A small arm picks up a chip by vacuum and turns it over. Design its shaft, which also brings the vacuum.

Positions run along the axis from the housing's left face, right positive. Two ball bearings, 8 × 19 × 6 mm, sit at 0 to 6 and 34 to 40 mm, a light press on the shaft. Two O-rings run on it at 9.4 and 30.6 mm; vacuum of 0.8 bar enters between them at 20 mm. The arm has an 8.1 mm bore from −7 to −28 mm, sealed by an O-ring at −8.2 mm, and an M4 set screw at −14 mm. Its 3.3 mm air passage crosses the bore at −25 mm and must stay open. A ring sits at 40 to 56 mm and the motor coupling at 92 to 104 mm, both with 8 mm bores.

Half a turn takes 0.2 s, with up to 0.13 N m. Twenty a year.

One 8 mm shaft serves every neighbour, 125 mm long from −22 to 103 mm. The left end stops just short of the arm's air passage. It is turned from stainless 303, which won't rust under the seals, and then ground.

Vacuum comes in through a 2.5 mm cross hole at 20 mm, midway between the running O-rings. A 4 mm bore takes it out through the left end. The bore stops just past the cross hole, so the right side stays solid and airtight. As the shaft slides into the housing, the cross hole passes under the left running O-ring, and a sharp edge there could nick the ring. So the edge is rounded to 0.3 mm, and polished before the shaft is fitted.

Only the two bearing seats are ground to press size, 8.004 mm. The rest is 7.99 mm; otherwise the right bearing would have to be pressed along 63 mm of shaft.

The arm's set screw bears on a flat 0.5 mm deep and 6 mm long, so it can't slip round or raise a burr in the bore. There 1.5 mm of wall is left. At 0.13 N m the hollow part sees only 1.4 MPa in torsion.

CAD program (build123d, mm):

```python
"""Flip shaft, drawn upright: z is the position along the axis from the housing's left face, and right is up."""

import math
from build123d import *

class Block:
    """The room that a piece fills in the machine. The piece's own origin is the middle of it."""

    def __init__(self, x, y, z):
        (self.x0, self.x1), (self.y0, self.y1), (self.z0, self.z1) = self.xs, self.ys, self.zs = x, y, z
        self.x, self.y, self.z = (sum(span) / 2 for span in (x, y, z))
        self.dx, self.dy, self.dz = self.size = tuple(high - low for low, high in (x, y, z))
        self.at = Pos(self.x, self.y, self.z)
        self.home = self.at.inverse()


def pair(middle, apart):
    return (middle - apart / 2, middle + apart / 2)


UP = (0, 0, 1)
LEFT = (-1, 0, 0)
CUT = Mode.SUBTRACT
SHAFT_FLAT = 0.5
BEARINGS = {624: (4, 13, 5, 6.9), 696: (6, 15, 5, 8.9), 698: (8, 19, 6, 11.5), 6000: (10, 26, 8, 15.1)}
JOURNAL_GRIP, SHAFT_RELIEF = 0.004, 0.01  # k5 under an inner ring and g6 beside it; outer rings slip into H7
PICK_Y = -210
DECK = Block((0, 290), (-245, 350), (992, 1012))
FLIP_OFFSET = 35
FLIP_Y = PICK_Y + FLIP_OFFSET
SHAFT_SEAT = Block((-40, 0), pair(FLIP_Y, 36), (950, DECK.z0))
FLIP_SHAFT = 8
FLIP_SHAFT_ENDS = (-22, 103)
FLIP_JOURNALS, FLIP_FLAT = ((0, BEARINGS[698][2]), (SHAFT_SEAT.dx - BEARINGS[698][2], SHAFT_SEAT.dx)), (FLIP_SHAFT / 2 - SHAFT_FLAT, pair(-14, 6))


def box(x, y, z, mode=Mode.ADD):
    """A box between these limits."""
    with Locations((sum(x) / 2, sum(y) / 2, sum(z) / 2)):
        Box(abs(x[1] - x[0]), abs(y[1] - y[0]), abs(z[1] - z[0]), mode=mode)


def rod(d, start, way, length, mode=Mode.ADD):
    with Locations(Plane(origin=start, z_dir=way).location):
        Cylinder(d / 2, length, align=(Align.CENTER, Align.CENTER, Align.MIN), mode=mode)


def outline(points, plane=Plane.XY):
    """A sketch through corners (u, v), rounded where a radius follows."""
    with BuildSketch(plane) as sketch:
        turn = sum(a[0] * b[1] - a[1] * b[0] for a, b in zip(points, [*points[1:], points[0]]))
        Polygon(*[p[:2] for p in (points if turn > 0 else points[::-1])], align=None)
        for u, v, radius in (p for p in points if len(p) > 2 and p[2]):
            fillet(sketch.vertices().sort_by_distance((u, v, 0))[0], radius)
    return sketch.sketch


def turned(profile, start=(0, 0, 0), way=UP, mode=Mode.ADD):
    """A profile of (diameter, height), revolved about its axis."""
    shape = revolve(outline([(d / 2, *rest) for d, *rest in profile], Plane.XZ), Axis.Z, mode=Mode.PRIVATE)
    add(Plane(origin=start, z_dir=way).location * shape, mode=mode)


def drilled(d, mouth, way, depth):
    """A blind hole that ends in the drill's point."""
    turned([(0, 0), (d, 0), (d, depth), (0, depth + d / 2 * math.tan(math.radians(20)))], mouth, way, CUT)


def ground_steps(d, ends, journals):
    """A shaft as (diameter, from, to): it has the press size only under its bearings."""
    marks = sorted({*ends, *(z for journal in journals for z in journal)})
    return [(round(d + (JOURNAL_GRIP if span in journals else -SHAFT_RELIEF), 3), *span) for span in zip(marks, marks[1:])]


def flip_shaft_steps():
    return ground_steps(FLIP_SHAFT, FLIP_SHAFT_ENDS, FLIP_JOURNALS)


with BuildPart() as piece:
    (end, left), *shank, (_, right) = [(d, z) for d, *span in flip_shaft_steps() for z in span]
    turned([(0, left), (end - 1, left), (end, left + 0.5), *shank, (end, right - 0.5), (end - 1, right), (0, right)])
    drilled(4, (0, 0, left), UP, SHAFT_SEAT.dx / 2 - left + 2)
    rod(2.5, (0, 0, SHAFT_SEAT.dx / 2), LEFT, FLIP_SHAFT / 2, CUT)  # on the flat's side: one clamping does for both
    fillet(piece.edges().sort_by_distance((-FLIP_SHAFT / 2, 2.5 / 2, SHAFT_SEAT.dx / 2))[0], 0.3)  # polished: it passes under the left running O-ring
    box((-FLIP_SHAFT, -FLIP_FLAT[0]), pair(0, FLIP_SHAFT), FLIP_FLAT[1], CUT)  # for the arm's set screw

result = piece.part
```
